The robot needs a plate for its type, serial number and ratings. It goes on the flat, painted top of the cast connector box at the back of the foot, where a person standing behind can read it. From the box's rear edge, an area of 72 mm forward by 120 mm across is free and flat. The casting's wall below closes off the cable space, which must stay watertight. The plate carries no load, but it gets hose water, dust and the odd boot. Make 300 a year.

A plate of 62 x 88 mm fits the free area. It has no holes: screws would have to pierce or thread the wall over the cable space, so it is bonded on.

Aluminium 5052 stands hose water without rusting under the paint. At 0.76 mm it lies close to the casting and leaves little edge for a boot to catch. The corners have a 3 mm radius, so none is sharp enough to lift or cut. It is laser cut, which needs no tool, and painted. That alone would leave it blank, and it wouldn't do its job. So before it is bonded on, the type, serial number and ratings are laser engraved through the dark grey paint to the bare aluminium, which shows bright and stands the water without paint. The letters are 5 mm high, to be read from standing height. Their lines run along the 88 mm side, with the letters' tops forward for a reader behind; seven lines at 8 mm spacing take 53 of the 62 mm.

CAD program (build123d, mm):

```python
"""Rating plate. The origin is the middle of its underside, 41 mm forward of the box's rear edge; x points forward and z up."""

import math
from build123d import *

def corners(length, width, about=(0, 0)):
    return [(about[0] + i * length / 2, about[1] + j * width / 2) for i, j in ((-1, -1), (1, -1), (1, 1), (-1, 1))]


RATING_PLATE = (62, 88, 0.76)


def outline(points):
    """A face through corners (x, y) or (x, y, radius)."""
    flat = [p[:2] for p in points]
    if sum(a[0] * b[1] - b[0] * a[1] for a, b in zip(flat, flat[1:] + flat[:1])) < 0:
        flat.reverse()
    with BuildSketch(mode=Mode.PRIVATE) as sketch:
        Polygon(*flat, align=None)
        for x, y, r in (p for p in points if len(p) > 2):
            fillet(sketch.vertices().sort_by_distance((x, y, 0))[0], r)
    return sketch.sketch


def rectangle(length, width, r, about=(0, 0)):
    return outline([(*p, r) for p in corners(length, width, about)])


def broken(profile):
    """The corners of a profile; a third number is a chamfer."""
    points = []
    for before, p, after in zip(profile[-1:] + profile, profile, profile[1:] + profile[:1]):
        points += [tuple(p[i] + (q[i] - p[i]) * p[2] / math.dist(p[:2], q[:2]) for i in (0, 1)) for q in (before, after)] if len(p) > 2 else [p]
    return points


def half_section(profile):
    """The sketch to revolve about z, from corners (radius, z)."""
    with BuildSketch(Plane.XZ, mode=Mode.PRIVATE) as sketch:
        Polygon(*broken(profile), align=None)
    return sketch.sketch


def turned(profile):
    with BuildPart(mode=Mode.PRIVATE) as body:
        revolve(half_section(profile), Axis.Z)
    return body.part


def drill(*patterns):
    """Cuts holes in the part being built. Threads are plain, at their major diameter."""
    for h in patterns:
        r = h.d / 2
        wall = [(h.sink / 2, 0), (r, r - h.sink / 2)] if h.sink else [(r, 0)]
        wall.append((r, -h.depth))
        if h.kind == "tap" and not h.through:
            wall += [(r - h.pitch / 2, -h.depth), (r - h.pitch / 2, -h.depth - 2 * h.pitch)]
        tip = wall[-1][1] - (0 if h.through else 0.6 * wall[-1][0])
        tool = turned([(0, 0), *wall, (0, tip)])
        add([place * tool for place in h.places()], mode=Mode.SUBTRACT)


def flat_piece(face, thickness, *holes, windows=()):
    with BuildPart() as piece:
        extrude(face, thickness)
        for window in windows:
            extrude(window, thickness, mode=Mode.SUBTRACT)
        drill(*holes)
    return piece.part


# After painting, the type, serial number and ratings are laser engraved through the paint of the top face, in letters 5 mm high with their tops toward +x; they aren't drawn
result = flat_piece(rectangle(*RATING_PLATE[:2], 3), RATING_PLATE[2])
```
